- Stiffens the curved mouldboard of a mower's dozer blade; four stand behind it, and the inner two also join it to the push arms.
- Datum: the mouldboard's centre of curvature. It is 3 mm thick, and its back has a radius of 318 mm, from 50° below level to 12° above.
- Push arm: 6 mm plate beside the rib, with up to 2 mm of shims between them and two M10 bolts at radius 347 mm, 21° and 33° below level.
- Load: a 1,000 N push on the blade's corner brings 1,780 N to one arm. With the blade on the ground, tipped 22° from the angles above, it acts rearward at the scraping edge, 130 mm below the lower bolt and 52 mm below the point on the board's back at 49°. The drives' peak push briefly doubles it.
- The same piece should serve at all four places.
- Snow, soil and stones; 1,600 a year.

The rib works as a lever from the scraping edge to the arm's bolts, and the moment is greatest at the lower bolt: 1,780 × 0.13 = 231 N m. It is 48 mm deep there and 4 mm thick. Less the bolt hole, the rib alone sees about 170 MPa. With 60 mm of the welded mouldboard as a flange it is about 110 MPa, and 220 MPa at the drives' peak. S355 bears that; S235 barely would, and at the 240 MPa further down it would yield.

The front edge follows the board's back at 318 mm, from 50° below level to 11° above, and then its flat foot, so it can be welded along its length. It stops short of the board's top bend.

The rear edge is one arc down to 49° below level, and straight from there. The arc gives up to 51 mm of depth near the bolts and 15 mm at the upper end, where the moment has gone. At 49° below level 1,780 × 0.052 = 93 N m is left. On a depth of 15 mm, with the same 60 mm of mouldboard, that would be about 270 MPa, and 540 MPa at the drives' peak, and the rib would yield. So it is 30 mm deep there, which brings the peak down to about 160 MPa. That alone is not enough, as below a rib that ended there the 3 mm board would carry the 93 N m by itself: even over 260 mm, the rib's share of its width, that is about 240 MPa, and 470 MPa at the peak. So the rib also runs on down the flat foot, for 40 of its 44 mm, tapering to 10 mm deep. Along the taper it sees at most about 120 MPa, or 240 MPa at the peak. The scraping edge is 12 mm below the front of the rib's end, and 60 mm of the 5 mm wear strip takes the 21 N m left at about 85 MPa, or 170 MPa at the peak. The end's rear corner stays 7 mm off the ground.

The bolt holes are 11 mm. The outer two ribs have them as well and do not use them, which keeps one laser-cut piece for all four places.

The part in build123d (millimetres):

```python
"""Blade rib. Follows the mouldboard's back"""

import math
from build123d import *

SHEET = 3
PLATE = 4
CLEAR = {3: 3.4, 4: 4.5, 5: 5.5, 6: 6.6, 8: 9, 10: 11, 12: 13}  # clearance holes by thread


def polar(centre, radius, angle):
    return centre[0] + radius * math.cos(math.radians(angle)), centre[1] + radius * math.sin(math.radians(angle))


def minus(a, b):
    return tuple(u - v for u, v in zip(a, b))


BLADE_CENTRE = (-918, 390)
BLADE_R = 315
BLADE_FROM = -50
BLADE_TO = 12
BLADE_FOOT = 44  # the board's flat foot, below its curve
RIB_BOLTS = [polar(BLADE_CENTRE, BLADE_R + 32, a) for a in (-21, -33)]


def blade_point(angle, out=0, along=0):
    """A place relative to the mouldboard's centre of curvature: out is behind its face, along is up its tangent."""
    return polar(polar((0, 0), BLADE_R + out, angle), along, angle + 90)


low, high = BLADE_FROM + 1, BLADE_TO - 1
toe = 4 - BLADE_FOOT  # the rib's end on the flat foot
with BuildPart() as rib:
    with BuildSketch(Plane.YZ):
        with BuildLine():
            CenterArc((0, 0), BLADE_R + SHEET, BLADE_FROM, high - BLADE_FROM)
            Line(blade_point(high, SHEET), blade_point(high, 18))
            ThreePointArc(blade_point(high, 18), blade_point(-22, 54), blade_point(low, SHEET + 30))
            # 30 mm deep at the foot of the arc, 10 mm at the toe: the push on the scraping edge still bends the rib here
            Line(blade_point(low, SHEET + 30), blade_point(BLADE_FROM, SHEET + 10, toe))
            Line(blade_point(BLADE_FROM, SHEET + 10, toe), blade_point(BLADE_FROM, SHEET, toe))
            Line(blade_point(BLADE_FROM, SHEET, toe), blade_point(BLADE_FROM, SHEET))
        make_face()
        with Locations(*[minus(p, BLADE_CENTRE) for p in RIB_BOLTS]):
            Circle(CLEAR[10] / 2, mode=Mode.SUBTRACT)
    extrude(amount=PLATE / 2, both=True)

result = rib.part
```
